When a vacuum pump starts from atmosphere, gas throws a weighted overflow valve up its guide rod toward an iron cover. The valve needs a soft end stop.

- Place: round the rod, 19.96 mm in diameter, against the cover's flat boss of 44 mm. The axis leans 45 degrees, and the stop must stay up there when the valve drops.
- The shut valve's flat steel top is 40 mm from the boss. It must be able to lift at least 30 mm, a quarter of its 120 mm seat, to open the full flow.
- The valve weighs 7.6 kg. At 65 mbar, the gas pushes it with 15 N more than weight and friction hold back.
- The top's bore, with its chamfer, is 24 mm wide; the stop meets the steel outside that.
- Air, nitrogen and water vapour under vacuum, with the housing at about 80 °C. No lubricant or adhesive in the gas.
- 400 are needed yearly.

A plain rubber ring does this job. FKM stays elastic at 80 °C and gives off little gas under vacuum. At 400 a year a mould is not worth its cost, so the ring is cut from 8 mm sheet on a steel-rule die.

The bore is 19 mm on a 19.96 mm rod. This stretch of 5% grips the rod and keeps the ring against the boss without screws or glue. The outside is 44 mm, so the boss backs the ring right to its edge.

Of the 40 mm above the shut valve, 8 mm of rubber leaves 32 mm of lift, 2 more than asked. The valve then arrives with 15 N × 0.032 m = 0.5 J. Over about 1,070 mm² of contact, and with a modulus of 8 N/mm² assumed, the ring gives by roughly 1 mm. That is an estimate, still to be tested.

The part in build123d (millimetres):

```python
"""Valve buffer. Stops the lift. It is stretched onto the rod, against the cover's boss."""

from build123d import *

CAP_BOSS_D = 44
BUFFER_T, BUFFER_BORE = 8, 19


def annulus(outer, inner, z=0):
    with BuildSketch(Plane.XY.offset(z)) as sketch:
        Circle(outer / 2)
        Circle(inner / 2, mode=Mode.SUBTRACT)
    return sketch.sketch


outer = CAP_BOSS_D
inner = BUFFER_BORE
length = BUFFER_T
edge = 0

with BuildPart() as part:
    extrude(annulus(outer, inner), length)
    if edge:
        chamfer(part.edges().filter_by(GeomType.CIRCLE), edge)

result = part.part
```
